A drone's spray lance is carried by a boom made of two carbon tubes, 22 mm outside and 19 mm inside, that meet end to end. This part joins them. Each tube has one 4.2 mm hole in its side, level with the axis and 14 mm from the joint. The joint carries 11 N m of bending in the upright plane, from the jet and the lance's weight, and 50 N along the boom. It should add little weight and come apart for repair. Wash water can get in. One goes in each aircraft, 200 a year.

A plug inside the tubes keeps the boom's outside smooth. Its strength depends on how far it reaches, so I make it 100 mm long, 50 mm into each tube, which spreads the bending over more than two diameters. At 18.75 mm it slides into the 19 mm bores, and chamfered ends help it in.

It is turned from 6061-T6 and drilled from both ends. The middle 40 mm keeps a 10 mm bore and a wall of 4.4 mm, thick enough to thread for one M4 screw into each tube. Toward the ends the bending fades, so 16 mm bores, 30 mm deep, thin the wall to 1.4 mm. Where they begin, about 60 percent of the moment remains, which gives 22 MPa.

The hollow piece weighs about 33 g; a solid one would weigh 75 g. The screws sit at the side, on the neutral line of the bending, and undo for repair. Against wet carbon, bare aluminium would corrode and seize in the tubes, so the finished plug is anodised all over.

CAD program (build123d, mm):

```python
"""Boom joiner."""

from build123d import *

BOOM_D = 22
BOOM_WALL = 1.5
JOINER_L, JOINER_SCREW, JOINER_HOLLOW = 100, 14, (16, 30)
HANGING = (Align.CENTER, Align.CENTER, Align.MAX)


def facing(point, way):
    """A place at `point` whose z axis looks along `way`."""
    return Location(Plane(point, z_dir=way))


def drilled(d, depth):
    """A plain hole down from each current place."""
    Cylinder(d / 2, depth, align=HANGING, mode=Mode.SUBTRACT)


JOINER_D = BOOM_D - 2 * BOOM_WALL - 0.25
JOINER_BORE = 10

with BuildPart() as joiner:
    Cylinder(JOINER_D / 2, JOINER_L)
    chamfer(joiner.edges().filter_by(GeomType.CIRCLE), 1)
    Hole(JOINER_BORE / 2)
    with Locations([facing((0, 0, side * JOINER_L / 2), (0, 0, side)) for side in (-1, 1)]):
        drilled(*JOINER_HOLLOW)
    with Locations([facing((-JOINER_D / 2, 0, side * JOINER_SCREW), (-1, 0, 0)) for side in (-1, 1)]):
        drilled(4, JOINER_D / 2)

result = joiner.part
```
